A cover is needed for the service opening in the deck of a desert rover, through which a fitter reaches two motor drivers and their plugs; 20 are needed a year. From the opening's centre, the opening measures 210 mm across by 150 mm along with 6 mm corners, eight M6 blind nuts with closed ends and sealed heads sit in the 3 mm aluminium 5052 deck at x = 0 and ±124 and y = 0 and ±94 (none at the centre), and their 13 mm heads stand 1.5 mm proud. A foam seal 12 mm wide and 2.4 mm thick borders the opening, two rails leave 316 mm of width, and the cover faces sun, blown dust and showers.

The cover has to press a foam seal evenly and come off with hand tools. A flat plate does both, so it is laser-cut from 3 mm 5052, the same sheet as the deck, and needs no folds.

It measures 272 × 212 mm. That puts its edge 12 mm outside the screw centres and leaves 22 mm to each rail. The corners have a 12 mm radius, concentric with the corner screws.

Eight 6.6 mm holes match the nuts and leave 0.6 mm for their scatter. All the screws lie outside the seal, so water can run down a thread and through the deck as far as the nut; the nuts' closed ends and sealed heads keep it out of the rover. The plate comes to rest on the nut heads, which stops the foam at 1.5 mm, a squeeze of 38%, however hard the screws are tightened.

At this size the plate fits a tumbler, which breaks its edges before powder coating.

CAD program (build123d, mm):

```python
"""Deck hatch."""

from build123d import *

CUT = Mode.SUBTRACT
CLEAR = {3: 3.2, 4: 4.5, 5: 5.5, 6: 6.6, 8: 9, 10: 11}  # clearance holes
HATCH_T = 3
HATCH_NUT = 19
HATCH_RIM = 31
BELLY_COVER_W, BELLY_NUT_X = 372, 169  # limits for wider covers elsewhere on the rover; this one stays within both
HATCHES = {"Drive hatch": (344, 132, 4, 2, [-403, 403]), "Deck hatch": (210, 150, 3, 3, [385])}  # opening's width and length, columns and rows of screws, places


def block(w, h, start, end, r=0, at=(0, 0), mode=Mode.ADD):
    with BuildSketch(Plane.XY.offset(start), mode=Mode.PRIVATE) as flat:
        with Locations(at):
            RectangleRounded(w, h, r) if r else Rectangle(w, h)
    extrude(flat.sketch, end - start, mode=mode)


def holes(d, points, plane=Plane.XY, depth=40):
    """Round holes through a wall that lies about the plane."""
    with Locations(*[plane.location * Pos(*p) for p in points]):
        Cylinder(d / 2, depth, mode=CUT)


def hatch_screws(name):
    """Evenly spaced round the opening."""
    width, length, columns, rows, _ = HATCHES[name]
    x, y = min(width / 2 + HATCH_NUT, BELLY_NUT_X), length / 2 + HATCH_NUT
    return [(x * (2 * a / (columns - 1) - 1), y * (2 * b / (rows - 1) - 1)) for b in range(rows) for a in range(columns) if a in (0, columns - 1) or b in (0, rows - 1)]


name = "Deck hatch"

width, length = HATCHES[name][:2]
with BuildPart() as cover:
    block(min(BELLY_COVER_W, width + 2 * HATCH_RIM), length + 2 * HATCH_RIM, 0, HATCH_T, HATCH_RIM - HATCH_NUT)
    holes(CLEAR[6], hatch_screws(name))

result = cover.part
```
